- An upright wall between two columns of module ports; three per cage, 600,000 a year.
- Ports are 14.0 wide at a pitch of 14.25.
- Datum: x from the cage's rear (mouths at 62.5), z from its top.
- Top sheet z 0 to 0.25, with slits at x 7, 31 and 54.5. Floor sheet z 24.95 to 25.2 from x 14.6, with slits at x 23, 39 and 54.5, and others at least 2.6 long at x 19, 27, 35, 43 and 51 that let pins through. Rear sheet x 0 to 0.25, with slits at z 6.5 and 18.7. All slits are 0.45 wide; the wall must fasten to all three sheets.
- A shielding collar 0.05 thick lies on the outside of the top and floor sheets from x 51.95, with slits over theirs at x 54.5; the wall must hold it too.
- Separators on both sides have plates 0.25 thick at z 9.325 and 15.875, with tabs 2.0 wide that enter this wall 1.4 before and behind x 20, 32, 44 and 56.
- Connector housings on both sides have ribs at z 4.4 to 7.0, x 0.3 to 14.6, to be located.
- Board at z 25.5, plated holes of 1.05 at x 19, 27, 35, 43 and 51.
- Each module may pull with 90 N. Air holes at most 3.

The pitch leaves exactly 0.25 between ports, so the wall is one flat sheet of nickel silver 0.25, stamped in a progressive die.

Eight tabs tie it to the top, floor and rear; the two at x 54.5 also fold over the collar, and so stand 0.05 further out. They are stamped straight, with 0.2 chamfers that find the slits, and are folded over once the cage is together. Five eye-shaped pins, 1.25 wide, grip the 1.05 holes directly below, so a module's pull goes from the separators through this wall into the board.

Sixteen slits of 2.1 x 0.4 take the separators' tabs. Those from the two sides are staggered along x, so they never meet in one slit.

Two tabs are folded 0.75 out near the rear, one to each side: one lies on the board side of a neighbour's rib, the other on the roof side of the next. Vents of 2.0 let air cross between columns.

The model, in FreeCAD:

```python
"""Divider."""

import FreeCAD as App
import Part
from FreeCAD import Vector
from math import sqrt

T, R = 0.25, 0.25  # sheet, inside radius
LENGTH, HEIGHT = 62.5, 25.2
PORT_H = 8.95
MID = HEIGHT / 2
BELLY = MID - T - PORT_H  # from mid-height to the belly side of a port
RIM = HEIGHT - T - R  # the wall's edge towards the board, behind the floor sheet
EDGE = T + R
KEY_SLIT = T + 0.15
SET_R, TAB_LEAD = 0.8 * T, 0.2  # inside radius of a clinched tab, and the chamfer that leads it in
PINS = [19 + 8 * i for i in range(5)]
PIN = dict(width=1.25, beam=0.3, neck=0.5, height=2.8)
SHOULDER = 1.5
VENT = 2.0
VENTS_A, VENTS_B = [7.5, 16.7, 25.6, 34.5, 42.9], [11.7, 21.2, 29.2, 38.8, 46.6]
SIDE_VENTS = {2.5: [*VENTS_A[2:], 51], 6.5: VENTS_B[1:], MID: VENTS_A, 18.4: VENTS_A, 21.0: VENTS_B}
FLOOR_REAR = 14.6
FLOOR_TABS, TAB_W, TAB_REACH = [23, 39], 1.7, 0.9
ROOF_TABS = [7, 31]
COLLAR_TAB, COLLAR_TAB_W = 54.5, 1.3
REAR_TABS, REAR_TAB_W, REAR_REACH = [MID - 6.1, MID + 6.1], 2.0, 1.3
KEYS = [20, 32, 44, 56]
KEY_STAGGER = 1.4
KEY_TAB_W = 2.0
GUIDES, GUIDE_W, GUIDE_REACH = [(7.3, 7.2), (12.5, 4.2)], 3.2, 0.75
GUIDE_WINDOW_W, GUIDE_WINDOW_H, GUIDE_ROOT = 3.9, 2.45, 0.55
COLLAR_T = 0.05


def frame(origin, x_dir, normal):
    """The placement that takes x to x_dir and z to normal."""
    x_dir, normal = Vector(*x_dir), Vector(*normal)
    return App.Placement(Vector(*origin), App.Rotation(x_dir, normal.cross(x_dir), normal, "ZXY"))


def plate(points):
    """A flat piece of sheet, centred on XZ, with the outline given as (x, z)."""
    outline = Part.makePolygon([Vector(x, -T / 2, z) for x, z in points + points[:1]])
    return Part.Face(outline).extrude(Vector(0, T, 0))


def block(x, z, width, height, depth):
    """A box centred on (x, 0, z)."""
    return Part.makeBox(width, depth, height, Vector(x - width / 2, -depth / 2, z - height / 2))


def strip(root, top, reach, width, r=R):
    """A bent tab, centred on XY, whose middle line rises along y from root to top and then runs along x to reach."""
    z = -width / 2
    cx, cy = T / 2 + r, top - T / 2 - r  # centre of the bend

    def line(a, b):
        return Part.makeLine(Vector(*a, z), Vector(*b, z))

    def bend(radius):
        d = radius / sqrt(2)
        return Part.Arc(Vector(cx - radius, cy, z), Vector(cx - d, cy + d, z), Vector(cx, cy + radius, z)).toShape()

    outline = Part.Wire([
        line((-T / 2, root), (-T / 2, cy)),
        bend(r + T),
        line((cx, top + T / 2), (reach, top + T / 2)),
        line((reach, top + T / 2), (reach, top - T / 2)),
        line((reach, top - T / 2), (cx, top - T / 2)),
        bend(r),
        line((T / 2, cy), (T / 2, root)),
        line((T / 2, root), (-T / 2, root)),
    ])
    return Part.Face(outline).extrude(Vector(0, 0, width))


def clinch(plane, root, face, reach, width):
    """A tab that rises along the plane's y through a sheet and is folded over its face."""
    tab = strip(root, face + T / 2, reach, width, r=SET_R)
    corners = [
        e for e in tab.Edges
        if all(abs(v.X - reach) < 1e-5 for v in e.Vertexes)
        and abs(e.Vertexes[0].Z - e.Vertexes[-1].Z) < 1e-5
    ]
    tab = tab.makeChamfer(TAB_LEAD, corners)
    tab.Placement = plane
    return tab


def eye(width, beam, neck, height):
    """An eye-of-the-needle pin that stands on the origin."""

    def oval(half_width, half_height, depth):
        centre = Vector(0, -depth / 2, 0.48 * height)
        ellipse = Part.Ellipse(centre + Vector(0, 0, half_height), centre + Vector(half_width, 0, 0), centre)
        return Part.Face(Part.Wire([ellipse.toShape()])).extrude(Vector(0, depth, 0))

    blade = plate([
        (-neck / 2, 0), (neck / 2, 0), (neck / 2, 0.85 * height),
        (neck / 3, height), (-neck / 3, height), (-neck / 2, 0.85 * height),
    ])
    body = blade.fuse(oval(width / 2, 0.42 * height, T))
    return body.cut(oval(width / 2 - beam, 0.42 * height - 1.2 * beam - 0.05, 2 * T)).removeSplitter()


def guide(x, z, way):
    """The tab that is folded out of a guide window."""
    tab = strip(-GUIDE_ROOT, 0, GUIDE_REACH + T / 2, GUIDE_W)
    tab.Placement = frame((x, 0, z), (0, way, 0), (-way, 0, 0))
    return tab


# wall with the shoulders of its pins
wall = plate([
    (EDGE, T), (LENGTH, T), (LENGTH, HEIGHT - T), (FLOOR_REAR + 0.2, HEIGHT - T),
    (FLOOR_REAR + 0.2, RIM), (T, RIM), (T, EDGE), (EDGE, EDGE),
])
wall = wall.multiFuse([block(u, (RIM + HEIGHT) / 2, SHOULDER, HEIGHT - RIM, T) for u in PINS])

# vents, guide windows and key slits
openings = [
    Part.makeCylinder(VENT / 2, 2 * T, Vector(x, -T, z), Vector(0, 1, 0))
    for z, xs in SIDE_VENTS.items() for x in xs
]
openings += [
    block(x, z + GUIDE_ROOT - GUIDE_WINDOW_H / 2, GUIDE_WINDOW_W, GUIDE_WINDOW_H, 2 * T)
    for x, z in GUIDES
]
openings += [
    block(x + d * KEY_STAGGER, MID + s * (BELLY + 0.05 - KEY_SLIT / 2), KEY_TAB_W + 0.1, KEY_SLIT, 2 * T)
    for x in KEYS for d in (-1, 1) for s in (-1, 1)
]
wall = wall.cut(openings)

# cage pins
pin = eye(**PIN)
additions = [pin.translated(Vector(u, 0, HEIGHT)) for u in PINS]

# folded tabs
for (x, z), way in zip(GUIDES, (1, -1)):
    additions.append(guide(x, z, way))
for s, places in ((1, FLOOR_TABS), (-1, ROOF_TABS)):
    for x, w, face in [(x, TAB_W, MID) for x in places] + [(COLLAR_TAB, COLLAR_TAB_W, MID + COLLAR_T)]:
        additions.append(clinch(frame((x, 0, MID), (0, -s, 0), (-1, 0, 0)), MID - T, face, TAB_REACH, w))
for z in REAR_TABS:
    additions.append(clinch(frame((0, 0, z), (0, -1, 0), (0, 0, -1)), -T, 0, REAR_REACH, REAR_TAB_W))

result = wall.multiFuse(additions).removeSplitter()
Part.show(result)
```
